Design the graduated ring that shows how far the crank of a small rotary table has turned: one crank turn moves the table 10 degrees, angles are set to a quarter of a degree, and the user sets the ring to zero at any crank position, after which it follows the crank. Measured outward from the end face of a fixed index ring, 36.5 mm across with its line running up to that face, the handwheel's hub is 19.95 mm across from 1.05 to 23 mm, where the handwheel's flat face begins; an 18 mm thrust washer sits in the first 1.05 mm and must stay free. We need 2,000 a year, and cranking forces bypass the part, so it only has to stand wet fingers, metal chips and cutting oil every day.

One turn is 10 degrees, so sixty lines give 10 minutes each, and a quarter of a degree falls on a line or midway between two. On a 36.5 mm drum, flush with the index ring, they stand 36.5 x pi / 60 = 1.9 mm apart. Whole degrees are 5 mm long, halves 3.5 and the rest 2, so they can be counted without figures.

The 20 mm bore turns on the hub with 0.05 mm of play and passes over the thrust washer. At 22.7 mm long, neck included, the dial has 0.3 mm of end float and stays beside the index line. An M4 set screw locks it to the hub; the wall there is 8.25 mm, so an 8 mm screw stays below the surface. A band of 120 closer lines gives wet fingers a grip.

It is turned from free-cutting steel bar, engraved, and chromed because this steel rusts under wet hands.

The model, in FreeCAD:

```python
"""Dial.

z = 0 is the dial's end beside the index ring, DIAL_PLAY outward of that ring's end face, and z points outward to the handwheel.
SLEEVE_END (the index ring's end face) and HAND_AT (the handwheel's flat face) are counted from a point on the axis 68 mm inward of the ring's end face.
"""

import FreeCAD as App
import Part
from FreeCAD import Vector
from math import cos, radians, sin, tan

LEAD_IN = 0.5
GRAVER, LINE_W = 60, 0.25  # graduations and index lines are fine vees: angle and width
LINE_DEEP = LINE_W / 2 / tan(radians(GRAVER / 2))
DIAL_D = 36.5
SLEEVE_END = 68
DIAL_PLAY = 0.15
DIAL_TICKS, DIAL_TICK_L, DIAL_SECTORS = 60, (5, 2, 2, 3.5, 2, 2), 5  # 10 minutes each
FINE_LINES, FINE_FROM, FINE_TO = 120, 9, 15.5  # band of fine lines, which also gives a grip
DIAL_NECK, DIAL_SCREW_AT = 26, 11
HAND_AT = 91
HAND_HUB = 20
DIAL_L = HAND_AT - SLEEVE_END - 2 * DIAL_PLAY


def polar(radius, angle):
    return radius * cos(radians(angle)), radius * sin(radians(angle))


def radial(angle, radius, z):
    """A placement that looks outward from the z axis."""
    turn = App.Rotation(Vector(*polar(1, angle + 90), 0), Vector(0, 0, 1), Vector(*polar(1, angle), 0))
    return App.Placement(Vector(*polar(radius, angle), z), turn)


def graduation(d, width, count, lengths, z, sectors, first=0):
    """The lines of a drum's sector about +x, rising from z: x and y of each vee's root, its start and its end."""
    lines, each = [], count // sectors
    for i in range(-each // 2, each // 2):
        angle, slope = 360 * (i + first) / count, tan(radians(GRAVER / 2))
        (x, y), (across, lean) = polar(d / 2, angle), polar(width / 2, angle)
        lines.append((x - across / slope, y + lean * slope, z, z + lengths[i % len(lengths)]))
    return lines


def engraved(lines, sectors):
    vees = []
    for x, y, start, end in lines:
        root = Vector(x, y, start)
        profile = Part.makePolygon([
            root,
            Vector(x + 4 * LINE_DEEP, y - 2 * LINE_W, start),
            Vector(x + 4 * LINE_DEEP, y + 2 * LINE_W, start),
            root,
        ])
        vee = Part.Face(profile).extrude(Vector(0, 0, end - start))
        vees += [vee.rotated(Vector(0, 0, 0), Vector(0, 0, 1), 360 * i / sectors) for i in range(sectors)]
    return vees


def dial_lines():
    return graduation(DIAL_D, LINE_W, DIAL_TICKS, DIAL_TICK_L, 0, DIAL_SECTORS) + graduation(DIAL_D, LINE_W, FINE_LINES, [FINE_TO - FINE_FROM], FINE_FROM, DIAL_SECTORS)


dial = Part.makeCylinder(DIAL_D / 2, FINE_TO)
dial = dial.fuse(Part.makeCylinder(DIAL_NECK / 2, DIAL_L)).removeSplitter()

bore = Part.makeCylinder(HAND_HUB / 2, DIAL_L)
lead_in = Part.makeCone(HAND_HUB / 2, HAND_HUB / 2 + LEAD_IN, LEAD_IN, Vector(0, 0, DIAL_L - LEAD_IN))
dial = dial.cut(bore).cut(lead_in)

dial = dial.cut(engraved(dial_lines(), DIAL_SECTORS))

screw = Part.makeCylinder(4 / 2, DIAL_D)  # M4
screw.Placement = radial(0, 0, DIAL_SCREW_AT)
dial = dial.cut(screw)

result = dial
Part.show(result)
```
